Upper half of the housing that joins a drone's motor to its arm.

Datum: motor axis, with z = 0 at the arm's centreline and x pointing away from the craft.
- Arm: 30 mm round tube along x, ending at x = -42, with a 3.5 mm hole in its 1 mm wall at x = -66. It must not turn or slide.
- Lower half: its rim lies at z = 0. Half widths are 18 mm from x = -87 to -53, 36 mm at x = 0 and 2 mm at x = 47. It takes 2.5 mm screws at x = -80.5 and -50, y = ±20.7.
- Motor plate: 60 mm across, with a 6.6 mm wide ear reaching out round each screw, z = 0 to 2, to be held down at (31.5, ±15.5) and (-23, ±25.5) by M2.5 screws 12 mm long, into threads from z = 0 to -5.
- The motor turns above the plate, 55 mm across from z = 9 up.
- Loads: 36.5 N upward, 0.82 N m about the motor axis.
- Outdoors, green; 2,000 a year.

The brief asks for a curved shell that clamps two things at once, 2,000 times a year. That suits injection moulding, in green PA6-GF30, with 2.2 mm walls round the head.

The rim stops at z = 0.3, so the seam stays open and the screws squeeze the tube and the motor plate instead of closing plastic on plastic. Round the tube the wall is 3 mm. Four ears, 7 mm high, take the clamping screws, and a peg 2.2 mm long drops into the tube's hole.

Four bosses come down to z = 2 and press on the plate. Their screw heads sit at z = 5, so a 12 mm screw passes 3 mm of boss and 2 mm of plate and ends at z = -7, through the whole thread. Each boss runs outward into the wall, which stiffens it and keeps it clear of the motor.

The roof has a 60 mm opening, which leaves more than 2 mm round the turning motor.

The part in build123d (millimetres):

```python
"""Pod top."""

import functools
import math
from bisect import bisect
from itertools import accumulate
from build123d import *

DRAFT = 1
TUBE_D = 30
TUBE_END = -42
PEG_X = -66
PEG_D = 3.2
PEG_H = 2.2
POD_ROWS = [  # x, half width, height, its fullness, depth, its fullness
    (-87, 18, 18, 2, 18, 2),
    (-53, 18, 18, 2, 18, 2),
    (-44, 20.5, 18, 2.1, 18.5, 2.1),
    (-36, 25.5, 17.5, 2.3, 21, 2.2),
    (-26, 31.5, 17, 2.9, 24, 2.4),
    (-14, 35.3, 16.5, 3.8, 26, 2.4),
    (0, 36, 16, 4.2, 26.5, 2.4),
    (14, 34, 16, 3.8, 25, 2.4),
    (26, 28.5, 15.5, 3, 21, 2.4),
    (36, 20.5, 13, 2.5, 15, 2.3),
    (43, 12, 8.5, 2.2, 9, 2.2),
    (46, 6, 4.2, 2.1, 4.4, 2.1),
    (47, 2, 1.4, 2, 1.5, 2),
]
POD_WALL, POD_FLOOR, POD_ROOM = 2.2, 22, (-46, 43)
COLLAR_D, COLLAR_X = 37.6, (-88, -85)
EAR_X, EAR_Y, EAR_D, EAR_H = (-80.5, -50), 20.7, 7, 7
POD_SCREWS = [(31.5, 15.5), (-23, 25.5)]
SCREW_SINK = 5.4
SCREW_CLEAR = 2.8
SCREW_PILOT = 2
SHELL_INSERT_D = 3.5
SINK_Z, SINK_BOSS_D, INSERT_BOSS_D, BOSS_RIB = 5, 7.6, 7, 1.6
BOSS_CORES = (10.5, 13.5)  # depth of the holes in the front and rear bosses
CLAMP_GAP = 0.3
SEAT_D = 60
VENT_X, VENT_L, VENT_W, VENT_PITCH = 28, 9, 2.4, 5.5
MOUNT_T = 2


def tan(degrees):
    return math.tan(math.radians(degrees))


def both_sides(points):
    return [(x, side * y) for x, y in points for side in (1, -1)]


def evenly(rows, count):
    """Rows at even steps, on curves that pass through the given ones and never overshoot them."""
    steps = [math.hypot(b[0] - a[0], max(abs(b[1] - a[1]), abs(b[2] - a[2]))) for a, b in zip(rows, rows[1:])]
    rates = [[(v - u) / h for u, v in zip(a, b)] for a, b, h in zip(rows, rows[1:], steps)]
    slopes = [rates[0], *([2 * p * q / (p + q) if p * q > 0 else 0 for p, q in zip(a, b)] for a, b in zip(rates, rates[1:])), rates[-1]]
    run, out = [0, *accumulate(steps)], []
    for i in range(count):
        s = run[-1] * i / (count - 1)
        k = min(bisect(run, s), len(steps)) - 1
        t, h = (s - run[k]) / steps[k], steps[k]
        out.append([(1 + 2 * t) * (1 - t) ** 2 * a + t * (1 - t) ** 2 * h * p + t * t * (3 - 2 * t) * b + t * t * (t - 1) * h * q
                    for a, b, p, q in zip(rows[k], rows[k + 1], slopes[k], slopes[k + 1])])
    return out


def pin(d, z0, z1, draft=DRAFT):
    """A drafted round that is d across at z0 and narrows toward z1."""
    plane = Plane((0, 0, z0), z_dir=(0, 0, math.copysign(1, z1 - z0)))
    return Solid.make_cone(d / 2, d / 2 - abs(z1 - z0) * tan(draft), abs(z1 - z0), plane)


EARS = both_sides([(x, EAR_Y) for x in EAR_X])


def arch(x, half, high, fullness, base, lean):
    """A section across the pod: a superellipse that leans in from the parting by its draft."""
    turns = [k * math.pi / 400 for k in range(401)]
    rise = [abs(math.sin(t)) ** (2 / fullness) if 0 < k < 400 else 0 for k, t in enumerate(turns)]
    fine = [Vector(x, (half - lean * high * r) * math.copysign(abs(math.cos(t)) ** (2 / fullness), math.cos(t)), base + (high - base) * r) for t, r in zip(turns, rise)]
    run = [0, *accumulate((b - a).length for a, b in zip(fine, fine[1:]))]
    spots = [(bisect(run, s := run[-1] * k / 12) - 1, s) for k in range(1, 12)]
    points = [fine[0], *(fine[i] + (fine[i + 1] - fine[i]) * ((s - run[i]) / (run[i + 1] - run[i])) for i, s in spots), fine[-1]]
    ways = [Vector(0, -lean, up).normalized() * (run[-1] / 12) for up in (1, -1)]
    return Wire([Edge.make_spline(points, ways, parameters=list(range(13)), scale=False), Edge.make_line(fine[-1], fine[0])])


def pod_loft(upper, wall):
    rows = evenly([(x, half, *(rest[:2] if upper else rest[2:])) for x, half, *rest in POD_ROWS], 32)
    sections = []
    for before, (x, half, high, fullness), after in zip([rows[0], *rows], rows, [*rows[1:], rows[-1]]):
        wide, tall = (math.hypot(1, (after[i] - before[i]) / (after[0] - before[0])) for i in (1, 2))
        if not wall or POD_ROOM[0] <= x <= POD_ROOM[1]:
            sections.append(arch(x, half - wall * wide, high - wall * tall, fullness, -0.5 * bool(wall), tan(1.5) * min(wide, 4)))
    return Solid.make_loft(sections)


@functools.cache
def pod_outside(upper):
    """A shell as a solid: head, sleeve, collar and ears, with the holes that are seen from outside."""
    with BuildPart() as outside:
        add(pod_loft(upper, 0))
        with BuildSketch():
            (back, front), lean = COLLAR_X, COLLAR_D / 2 * tan(DRAFT)
            Polygon((back, 0), (front, 0), (front - lean, COLLAR_D / 2), (back + lean, COLLAR_D / 2), align=None)
        revolve(axis=Axis.X, revolution_arc=180)
        with BuildSketch():
            with Locations(*[(x, 0) for x in EAR_X]):
                SlotCenterToCenter(2 * EAR_Y, EAR_D, rotation=90)
        extrude(amount=EAR_H, taper=DRAFT)
        if upper:
            split(bisect_by=Plane.XY.offset(CLAMP_GAP))  # the seam stays open, so that the screws squeeze tube and motor plate
            with Locations(*EARS):
                Hole(SCREW_CLEAR / 2, EAR_H + 1)
            with Locations(*both_sides(POD_SCREWS)):
                Hole(SCREW_CLEAR / 2, SINK_Z + 1)
                add(pin(SCREW_SINK + 0.3, 20, SINK_Z, 0.6), mode=Mode.SUBTRACT)
            add(pin(SEAT_D + 0.2, 20, 8), mode=Mode.SUBTRACT)
        else:
            split(bisect_by=Plane.XY.offset(POD_FLOOR), keep=Keep.BOTTOM)
            with Locations(*EARS):
                add(pin(SCREW_PILOT - 0.05, EAR_H + 1, -1, -0.5), mode=Mode.SUBTRACT)
            with BuildSketch(Plane.XY.offset(POD_FLOOR + 1)):  # cooling slots
                with Locations((VENT_X, 0)), GridLocations(0, VENT_PITCH, 1, 3):
                    SlotOverall(VENT_L, VENT_W)
            extrude(amount=-15, taper=DRAFT, mode=Mode.SUBTRACT)
    return outside.part


@functools.cache
def pod_inside(upper):
    """The room in a shell: the hollow head and the tube's seat, less bosses and peg."""
    with BuildPart() as inside:
        add(pod_loft(upper, POD_WALL))
        if not upper:
            split(bisect_by=Plane.XY.offset(POD_FLOOR - POD_WALL), keep=Keep.BOTTOM)
        with BuildSketch(Plane.YZ.offset(COLLAR_X[0] - 4)):
            Circle(TUBE_D / 2)
        extrude(amount=TUBE_END + 2 - COLLAR_X[0] + 4)
        with Locations((PEG_X, 0)):
            add(pin(PEG_D + 0.03, TUBE_D / 2 + 0.5, TUBE_D / 2 - PEG_H, 2), mode=Mode.SUBTRACT)
        for x, y in both_sides(POD_SCREWS):
            outward = math.degrees(math.atan2(y, x))
            with BuildSketch(Plane.XY.offset(MOUNT_T if upper else 0)):
                with Locations(Location((x, y), outward)):
                    if upper:
                        SlotCenterPoint((5, 0), (10, 0), SINK_BOSS_D)
                    else:
                        Circle(INSERT_BOSS_D / 2)
                        Rectangle(12, BOSS_RIB, align=(Align.MIN, Align.CENTER))
            extrude(amount=22, taper=-0.6, mode=Mode.SUBTRACT)
        if not upper:
            for at, depth in zip(POD_SCREWS, BOSS_CORES):
                with Locations(*both_sides([at])):
                    add(pin(SHELL_INSERT_D, -0.3, depth, 0.5))
    return inside.part


with BuildPart() as shell:
    add(pod_outside(True))
    add(pod_inside(True), mode=Mode.SUBTRACT)

result = shell.part
```
